A drone's motor stands on the end of an arm tube, with its speed controller in a shell beneath. One part must hold all three.

Datum: where the motor's axis meets the tube's; x outboard, z up.
- Tube: 25 mm, ends at x −26. A 3 mm dowel enters its top at x −39.
- Motor: base 56 mm across, underside at z 16, with a pilot 16 × 1.5 mm and four tapped M3 holes on a 25 mm circle, at 45° to x.
- Its three leads, with a plug 13 × 5.4 mm, go down at y 20.
- Speed controller, 40 × 24 mm, close under the motor: M3 screws at x −12, y ±15.5. It needs cooling.
- Shell: 56 mm wide, x −22 to 37; M3 screws at x 14, y ±17.
- The arm's leads run from the tube into the shell.
- Load: 58 N of lift, 1.4 N m of torque, and 1.2 N m of gyroscopic moment from the propeller when the drone tilts fast.
- Open to spray; 240 a year.

The part carries thrust and also takes the controller's heat, so I make it of aluminium, milled in one piece from 6061 and anodised.

The motor stands on a 5 mm seat with the shell's outline. Where the seat leaves the sleeve it is 40 mm wide, and thrust alone gives 58 N × 22 mm on 167 mm³, 8 MPa. The gyroscopic moment brings it to 15 MPa, which is little for 6061. A 12 mm haunch and a 2 mm fillet lead that load into the sleeve, where a sharp step would invite cracks. The controller is screwed flat to the underside, so the seat is its heat sink, in the propeller's wash.

The sleeve grips 39 mm of tube, in a 25.1 mm bore slit at the side and closed by one M3 screw from below. Past the tube's end a 19 mm way leads the wires into the shell. An oval of 15 × 9 mm passes the motor's plug. The motor's screws are countersunk from below, so they don't foul the controller.

CAD program (CadQuery, mm):

```python
"""Motor mount. About the tube's axis, under the motor: a slit sleeve, a haunch, and the motor's seat, which also cools the speed controller."""

import math
import cadquery as cq

ARM_D, SLEEVE_R = 25, 14.8
GRIP = 40
TUBE_OUT = 25
PIN_FROM_END = 14
DOWEL_HOLE = 2.97
FIT = 0.1  # play of a tube in its milled socket
WAY_W = 15
WAY_H = 9
LUG_REACH, LUG_HALF, PINCH_R, PINCH_SEAT = 23, 6.5, 18.5, 5  # the pinch screws and their lugs
MOUNT_PINCH_X = -54
SLIT, SAW_D, SAW_PAST = 1.2, 40, 2  # the slitting saw passes this far into the bore
SEAT_Z = 16
SEAT_T = 5
POD_BACK = 22
HAUNCH_L, SEAT_FILLET = 12, 2  # the seat grows out of the sleeve in its full width: 15 MPa under peak thrust and the propeller's gyroscopic moment
POD_HALF, POD_TAIL_HALF, POD_NOSE_HALF = 31, 20, 14
POD_NOSE = 36.5
POD_SCREWS = [(14, -17), (14, 17)]
MOUNT_WAY, PHASE_Y = 19, 20
ESC_SCREWS = [(-12, -15.5), (-12, 15.5)]
PILOT_HOLE = 16.1
PILOT_DEPTH = 2
M3_CLEAR = 3.4
PINCH_HEAD_D, MOUNT_SINK = 6.5, 6.9  # seats of cap and countersunk heads


def teardrop(plane, radius, reach, length):
    """A sleeve, drawn out along the plane's x into a lug for the pinch screw."""
    angle = math.atan2(LUG_HALF, reach) + math.acos(radius / math.hypot(LUG_HALF, reach))
    x, y = radius * math.cos(angle), radius * math.sin(angle)
    return (
        cq.Workplane(plane)
        .moveTo(x, -y)
        .lineTo(reach, -LUG_HALF)
        .lineTo(reach, LUG_HALF)
        .lineTo(x, y)
        .threePointArc((-radius, 0), (x, -y))
        .close()
        .extrude(length)
    )


end, under, haunch = -TUBE_OUT - GRIP, SEAT_Z - SEAT_T, -POD_BACK - HAUNCH_L
knee = (-POD_TAIL_HALF, under - SEAT_FILLET)
angle = math.atan2(knee[1], knee[0]) + math.acos(SLEEVE_R / math.hypot(*knee))

# Seat, with its fillet towards the haunch: round under the motor, drawn out into a nose
below_seat = (
    cq.Workplane("XY")
    .box(100, 2 * POD_HALF, 20)
    .edges("|Y")
    .fillet(SEAT_FILLET)
    .translate((50 - POD_BACK, 0, under - 10))
)
seat = (
    cq.Workplane("XY", origin=(0, 0, knee[1]))
    .polyline([
        (-POD_BACK, -POD_TAIL_HALF),
        (0, -POD_HALF),
        (POD_NOSE, -POD_NOSE_HALF),
        (POD_NOSE, POD_NOSE_HALF),
        (0, POD_HALF),
        (-POD_BACK, POD_TAIL_HALF),
    ])
    .close()
    .extrude(SEAT_T + SEAT_FILLET)
    .edges("|Z")
    .filter(lambda e: abs(e.Center().x) < 1)
    .fillet(POD_HALF - 4)
    .edges("|Z and >X")
    .fillet(3)
    .cut(below_seat)
)

# Haunch and sleeve
haunch_block = (
    cq.Workplane("YZ", origin=(haunch, 0, 0))
    .polyline([
        (POD_TAIL_HALF, 0),
        (POD_TAIL_HALF, SEAT_Z),
        (-POD_TAIL_HALF, SEAT_Z),
        knee,
        (SLEEVE_R * math.cos(angle), SLEEVE_R * math.sin(angle)),
    ])
    .close()
    .extrude(HAUNCH_L)
)
sleeve = (
    teardrop(cq.Plane.named("YZ", (end, 0, 0)), SLEEVE_R, LUG_REACH, -end - POD_BACK)
    .edges("|X and >Y")
    .fillet(2)
)
lug_trim = (
    cq.Workplane("XY")
    .polyline([
        (MOUNT_PINCH_X + 6, LUG_REACH),
        (haunch, POD_TAIL_HALF),
        (-POD_BACK, POD_TAIL_HALF),
        (-POD_BACK, 30),
        (MOUNT_PINCH_X + 6, 30),
    ])
    .close()
    .extrude(SLEEVE_R, both=True)
)

# The tube's socket with its lead-in chamfer, and the way for the wires beyond it
socket_r, lead = (ARM_D + FIT) / 2, 0.5
way_end = SEAT_FILLET - POD_BACK
socket = (
    cq.Workplane("XY")
    .polyline([
        (end, 0),
        (end, socket_r + lead),
        (end + lead, socket_r),
        (end + GRIP, socket_r),
        (end + GRIP, MOUNT_WAY / 2),
        (way_end, MOUNT_WAY / 2),
        (way_end, 0),
    ])
    .close()
    .revolve(360, (0, 0, 0), (1, 0, 0))
)
pin_hole = (
    cq.Workplane("XY", origin=(-TUBE_OUT - PIN_FROM_END, 0, 0))
    .circle(DOWEL_HOLE / 2)
    .extrude(SEAT_Z)
)

# For an M3 screw that comes from below: its head's seat, clear up to the slit, tapped beyond it
pinch_hole = (
    cq.Workplane("XY", origin=(MOUNT_PINCH_X, PINCH_R, -20))
    .circle(PINCH_HEAD_D / 2)
    .extrude(20 - PINCH_SEAT)
    .faces(">Z")
    .workplane()
    .circle(M3_CLEAR / 2)
    .extrude(PINCH_SEAT)
    .faces(">Z")
    .workplane()
    .circle(3 / 2)
    .extrude(20)
)

# What the slitting saw takes away, between two places of its centre
saw_start, saw_end = end - 15, -TUBE_OUT - 17
saw_cut = (
    cq.Workplane("XY")
    .center((saw_start + saw_end) / 2, (ARM_D + SAW_D) / 2 - SAW_PAST)
    .slot2D(saw_end - saw_start + SAW_D, SAW_D)
    .extrude(SLIT / 2, both=True)
)
phase_way = (
    cq.Workplane("XY", origin=(0, PHASE_Y, under))
    .slot2D(WAY_W, WAY_H)
    .extrude(SEAT_T)
)

mount = (
    seat.union(haunch_block)
    .union(sleeve)
    .cut(lug_trim)
    .cut(socket)
    .cut(pin_hole)
    .cut(pinch_hole)
    .cut(saw_cut)
    .cut(phase_way)
)

seat_top = cq.Workplane("XY", origin=(0, 0, SEAT_Z))
seat_underside = cq.Workplane(cq.Plane((0, 0, under), (1, 0, 0), (0, 0, -1)))
mount = mount.copyWorkplane(seat_top).pushPoints([(0, 0)]).hole(PILOT_HOLE, PILOT_DEPTH)
mount = mount.copyWorkplane(seat_top).pushPoints(POD_SCREWS + ESC_SCREWS).hole(3)
mount = (
    mount.copyWorkplane(seat_underside)
    .polarArray(25 / 2, 45, 360, 4)  # the usual motor base: four M3 on a 25 mm circle
    .cskHole(M3_CLEAR, MOUNT_SINK, 90)
)

result = mount
```
